A 990 g cell pack sits in a sealed battery tube and must not rattle when the battery is carried, knocked or stood on its nose. Please take up the play at the nose end.

The pack ends in a flat disc 59.4 mm across. Ahead of it, 4.2 mm away, is the rim of the screwed-in nose: a flat ring from 55 to 59.6 mm diameter, hollow inside. The tube's bore is 60 mm. It is dry in there, and no wires pass. The part is dropped in loose before the pack. We need 300 a year, at next to no cost.

The gap varies with the pack's length, so the part has to be springy. A 6 mm foam ring in a 4.2 mm gap is squeezed by 1.8 mm, or 30%, and keeps pressing if the pack comes out a little short.

It is 58 mm across: 1 mm clear of the bore all round, so it drops in without rubbing, yet it overlaps the nose's rim by 1.5 mm. That contact is π × (29² − 27.5²) = 266 mm². With the battery on its nose the pack weighs on it with 9.7 N, or 0.04 MPa. The squeezed foam must press harder than that, or the pack sinks and comes loose at its other end, so soft packing foam won't do. Order closed-cell EPDM sponge that takes at least 0.06 MPa at 25% squeeze: on 266 mm² it presses with 16 N or more. The ring is 14 mm wide round a 30 mm hole, and its inner part lies flat on the pack's disc.

Laser-cut sheet needs no tool. Two sizes matter: the sheet's thickness, which sets the squeeze, and the 58 mm, as a ring 1 mm smaller loses a third of its contact with the rim. The two faces are alike.

The model, in build123d:

```python
"""Pack pad. Keeps the cell pack from rattling, squeezed by 30%"""

import math
from build123d import *

PAD_T = 6


def outline(points, plane=Plane.XY):
    """A sketch through points; a third number makes the way to that point an arc of that radius, clockwise if positive."""
    with BuildSketch(plane) as sketch:
        with BuildLine():
            for a, b in zip(points, points[1:] + points[:1]):
                if len(b) == 3:
                    RadiusArc(a[:2], b[:2], b[2])
                elif math.dist(a[:2], b) > 1e-6:
                    Line(a[:2], b)
        make_face()
    return sketch.sketch


def turn(points, mode=Mode.ADD):
    """Revolves (radius, z) points about z."""
    revolve(outline(points, Plane.XZ), Axis.Z, mode=mode)


bore = 30
outside = 58
high = PAD_T

with BuildPart() as ring:
    turn([(bore / 2, 0), (outside / 2, 0), (outside / 2, high), (bore / 2, high)])

result = ring.part
```
